- Job: the hub of a fan motor bracket. It joins the motor's face to four wire arms.
- Datum: shaft axis and motor face; forward is away from the motor.
- Motor: 50 mm boss in the middle. No. 10-32 studs on a 71.8 mm circle: four at 90°, the first at 22.5° or 67.5°; or three at 60°, 180° and 300°.
- Nuts, on the front: 12.7 mm flange nuts for four studs, plain hex nuts (9.5 mm across flats) for three.
- Arms: 4.8 mm steel wires, radial at 45°, 135°, 225° and 315°. They run straight from R32 to R61, undersides 3 mm forward of the motor face. Each joint must carry bending.
- Loads: 21 N sideways, 40 mm behind the face; 13.5 N turning at 1,625 rpm; 50 N along the shaft at fitting.
- Wet, down to -25 °C, for ten years.
- 60 g at most; 60,000 a year.

The motor needs a flat seat and the wires need something to stand on 3 mm forward of it. A flat 3 mm plate would weigh about 90 g, so I press 1.5 mm S235 sheet and emboss it 1.5 mm forward. It is zinc plated after welding.

A bead round the 94 mm rim stiffens the band. Its crest, at R45.5, and a short rib at R35 carry each wire at two points 10.5 mm apart. Projection welds there take bending as a pair of forces.

The sheet stays flat to R42.3, and a flange nut reaches 35.9 + 6.35 = R42.25. The 60 mm bore clears the boss by 5 mm all round.

Openings are 5.3 mm wide. Those at 60° and 67.5° would overlap, as would their mirror pair, so each pair becomes an 11 mm slot. Rib crests only 2 mm long leave a plain nut's flats just under 0.5 mm; its corners need a trial. Openings are pierced after forming, to stay round.

CAD program (CadQuery, mm):

```python
"""Ring."""

import math
import cadquery as cq

SHEET = 1.5
RING_D = 94
BORE_D = 60
HOLE_CIRCLE = 71.8  # four No. 10-32 motor studs on a 2 inch square
HOLE_D = 5.3
HOLE_ANGLES = (22.5, 112.5, 157.5, 180, 202.5, 247.5, 337.5)
SLOT_ANGLES = (63, -63)  # each slot completes one of the two stud squares
SLOT_L = 11
EMBOSS_H = 1.5  # rim bead and weld ribs stand equally high, so that an arm's foot lies on both
BEAD_AT = 45.5  # radius of the crest; on either stud square, a No. 10-32 flange nut (12.7 across) seats inside it
BEAD_R = 1.5  # hollow back of the bead
BEAD_ROOT_R = 1.2
SKIRT_ANGLE = 25  # the bead falls to the rim at this slope
RIB_AT = 35
RIB_L = 2  # straight length of the crest, short to leave room for a nut in the slot
RIB_R = 1.2  # hollow back of a rib
RIB_ROOT_R = 1.2
ARM_COUNT = 4
FIRST_ARM = 45
SLOT_AT = math.sqrt(HOLE_CIRCLE ** 2 - (SLOT_L - HOLE_D) ** 2) / 2  # both ends of a slot lie on the hole circle


def flank(crest_r, root_r):
    """Steepest angle and width of an emboss's flank, whose crest and root radii run into each other."""
    angle = math.acos(1 - EMBOSS_H / (crest_r + root_r))
    return angle, (crest_r + root_r) * math.sin(angle)


def ring_contour(level):
    """Section points of the ring from its flat band over the bead: the underside at level 0, the top at level SHEET."""
    crest_r, root_r = BEAD_R + level, BEAD_ROOT_R + SHEET - level
    angle, width = flank(crest_r, root_r)
    skirt = math.radians(SKIRT_ANGLE)
    crest_z = level + EMBOSS_H
    band = (BEAD_AT - width, level)
    root = (BEAD_AT - crest_r * math.sin(angle), crest_z - crest_r * (1 - math.cos(angle)))
    crest = (BEAD_AT + crest_r * math.sin(skirt), crest_z - crest_r * (1 - math.cos(skirt)))
    rim = (RING_D / 2, crest[1] - (RING_D / 2 - crest[0]) * math.tan(skirt))
    return band, root, crest, rim


def weld_ribs(level):
    """The four weld ribs: their hollows at level 0, their outsides at level SHEET."""
    crest_r, root_r = RIB_R + level, RIB_ROOT_R + SHEET - level
    angle, width = flank(crest_r, root_r)
    half = (
        cq.Workplane("XZ", origin=(0, RIB_L / 2, 0))
        .moveTo(0, EMBOSS_H)
        .threePointArc(
            (crest_r * math.sin(angle / 2), EMBOSS_H - crest_r * (1 - math.cos(angle / 2))),
            (crest_r * math.sin(angle), EMBOSS_H - crest_r * (1 - math.cos(angle))),
        )
        .tangentArcPoint((width, 0), relative=False)
        .lineTo(0, 0)
        .close()
        .extrude(RIB_L)
        .faces(">Y")
        .wires()
        .toPending()
        .revolve(180, (0, 0, 0), (0, 1, 0))
    )
    rib = half.union(half.rotate((0, 0, 0), (0, 0, 1), 180)).val()
    return (
        cq.Workplane("XY", origin=(0, 0, level))
        .polarArray(RIB_AT, FIRST_ARM, 360, ARM_COUNT)
        .eachpoint(lambda loc: rib.moved(loc), True)
    )


under, top = ring_contour(0), ring_contour(SHEET)
outer_ribs, hollows = weld_ribs(SHEET), weld_ribs(0)

ring = (
    cq.Workplane("XZ")
    .moveTo(BORE_D / 2, 0)
    .lineTo(*under[0])
    .tangentArcPoint(under[1], relative=False)
    .tangentArcPoint(under[2], relative=False)
    .lineTo(*under[3])
    .lineTo(*top[3])
    .lineTo(*top[2])
    .tangentArcPoint(top[1], relative=False)
    .tangentArcPoint(top[0], relative=False)
    .lineTo(BORE_D / 2, SHEET)
    .close()
    .revolve(360, (0, 0, 0), (0, 1, 0))
    .union(outer_ribs)
    .cut(hollows)
)

for angle in HOLE_ANGLES:
    ring = ring.cut(
        cq.Workplane("XY").polarArray(HOLE_CIRCLE / 2, angle, 0, 1).circle(HOLE_D / 2).extrude(SHEET)
    )
for angle in SLOT_ANGLES:
    ring = ring.cut(
        cq.Workplane("XY").polarArray(SLOT_AT, angle, 0, 1).slot2D(SLOT_L, HOLE_D, 90).extrude(SHEET)
    )

result = ring
```
